- Ends the outward travel of a server rail's middle member by running against a fixed plate.
- Mounted in a 1 mm S355 web; the datum is that web's underside.
- The plate's top is 0.7 below the datum. It is 1.2 thick and lies on a floor 1.9 below the datum.
- The plate's stop edge is square to the travel and flat for 1.8 either side of a point 1.2 from the stud's axis.
- Load: 500 N along the travel, when one rail takes a hard pull alone.
- Must never touch the floor.
- 200,000 a year.

With 500 N on a thin web, bearing decides the shank. At 3 mm it presses the hole with 500 / (3 × 1) = 167 MPa and shears at 71 MPa, which suits a cold-headed, zinc-plated C10C stud riveted over.

The head is 6 across, so its shoulder braces it on the web when the plate tries to tip it. It is 1.6 high. That leaves 0.3 to the floor and overlaps the plate's edge by 0.9. A 0.2 chamfer breaks the lower rim.

A round head needs no turning into place at the riveting press. It touches the plate's edge on its own axis line, inside the flat part. The tail is upset to 4.5 across and 0.5 high.

The model, in FreeCAD:

```python
"""Stop stud, drawn head up: z = 0 is the web's underside, and +z points down to the floor."""

import FreeCAD as App
import Part
from FreeCAD import Vector

T = 1
T_PLATE = 1.2
RIVET_D = 3
HAT_Z = 3.1
STUD_D = 6

head_r, head_h = 2.25, 0.5

head = HAT_Z - T_PLATE - 0.3

stud = Part.makeCylinder(STUD_D / 2, head)
top_edges = [e for e in stud.Edges if e.BoundBox.ZMin > head / 2]
stud = stud.makeChamfer(0.2, top_edges)

rivet = Part.makeCylinder(RIVET_D / 2, T, Vector(0, 0, -T))
rivet_head = Part.makeCylinder(head_r, head_h, Vector(0, 0, -T - head_h))

result = stud.fuse(rivet).fuse(rivet_head)
Part.show(result)
```
